- Male half of a press-stud joint that both fastens and connects the parts of a snap circuit toy.
- Datum: the top of the plastic that it stands on.
- Below: it passes a 2.7 mm hole and must hold a stack 2.6 mm thick for good. Usually that is plastic, a brass tag and a socket's floor.
- The lower end sits in a socket cup 4.7 mm wide, and may stand out at most 0.5 mm there.
- Above: the mating socket needs a 4.3 mm head and a 3.5 mm neck. Its face rests 0.9 mm above the datum, and its cup has 3.7 mm of free depth.
- Two 0.6 mm spring wires, 3.3 mm apart when free, snap behind the head at 2.05 mm.
- Parting force: 5 to 15 N, by a child's hand.
- Thumb load 50 N; current 0.7 A, 1.4 A at the start.
- 750,000 a year.

At 750,000 a year, and with a stem that must be riveted, this is a cold-headed piece. Brass C260 forms well, conducts and takes nickel plating, which keeps the contact bright.

The head is 4.3 mm and the neck, rolled after heading, 3.5 mm. Between them a ramp lies 27 degrees off the axis. The wires rest on it and draw the socket down, yet a pull can still spread them. A 33 degree crown opens them on the way in. The stud is 4.2 mm high and reaches 3.3 mm into the cup, so it does not bottom.

A 7 mm flange spreads the thumb's 50 N over about 33 mm² of plastic, or 1.5 MPa. The 2.6 mm shank has a 1.8 mm bore in its end, so that only a thin tube has to roll over. The clinched rim is 3.7 mm wide and 0.35 mm high, which fits the cup.

The model, in build123d:

```python
"""Stud."""

from build123d import *

WALL = 2  # deck, and the top of every module
STRIP = 0.3  # brass strip of sockets, tags and conductors
STUD_H, STUD_HEAD_D, STUD_NECK_D = 4.2, 4.3, 3.5
FLANGE_D, FLANGE_H, FLANGE_STEP_D, FLANGE_RIM_H, COLLAR_D, NECK_FOOT = 7, 0.9, 6, 0.65, 4.4, 1.5
NECK_TOP, HEAD_FOOT = 1.9, 2.7  # a ramp of 27 degrees: the spring's legs ride on it and draw the socket down, and it lets go when dry
CROWN_D, CROWN_FOOT = 2.8, 3.05  # a lead-in of 33 degrees, which spreads the legs
SHANK_D, SHANK_BORE, SHANK_SOLID = 2.6, 1.8, 1.4  # semi-tubular rivet shank
CLINCH_D, CLINCH_H = 3.7, 0.35
GRIP = WALL + 2 * STRIP  # plastic, tag and socket floor


def outline(*corners):
    """A closed sketch through corners (x, y), or (x, y, radius) where they are round."""
    with BuildSketch(mode=Mode.PRIVATE) as shape:
        Polygon(*[c[:2] for c in corners], align=None)
        for x, y, *radius in corners:
            if radius:
                fillet(shape.vertices().sort_by_distance((x, y))[0], radius[0])
    face = shape.sketch.face()
    return Sketch([face if face.normal_at().Z > 0 else -face])


def stud_top(*neck):
    """Corners of a stud's half section, from its crown over the neck to its flange's underside."""
    head, step, flange = STUD_HEAD_D / 2, FLANGE_STEP_D / 2, FLANGE_D / 2
    return [(0, STUD_H), (CROWN_D / 2, STUD_H, 0.9), (head, CROWN_FOOT, 0.8), *neck, (COLLAR_D / 2, FLANGE_H, 0.2),
            (step, FLANGE_H, 0.15), (step, FLANGE_RIM_H), (flange, FLANGE_RIM_H, 0.45), (flange, 0), (SHANK_D / 2, 0)]


def stud_profile(clinched):
    """Half section: head, neck and flange above z = 0, the rivet shank below."""
    neck, shank, bore = STUD_NECK_D / 2, SHANK_D / 2, SHANK_BORE / 2
    top = stud_top((STUD_HEAD_D / 2, HEAD_FOOT), (neck, NECK_TOP), (neck, NECK_FOOT), (COLLAR_D / 2, NECK_FOOT, 0.25))
    if clinched:
        end = -GRIP - CLINCH_H
        tail = [(shank, -GRIP), (CLINCH_D / 2, -GRIP), (CLINCH_D / 2, end, 0.2), (bore, end)]
    else:
        end = -GRIP - CLINCH_H * (CLINCH_D**2 - SHANK_BORE**2) / (SHANK_D**2 - SHANK_BORE**2)
        tail = [(shank, end), (bore, end)]
    return outline(*top, *tail, (bore, -SHANK_SOLID - 0.3), (0, -SHANK_SOLID))


clinched = True

with BuildPart() as stud:
    revolve(Plane.XZ * stud_profile(clinched), Axis.Z)

result = stud.part
```
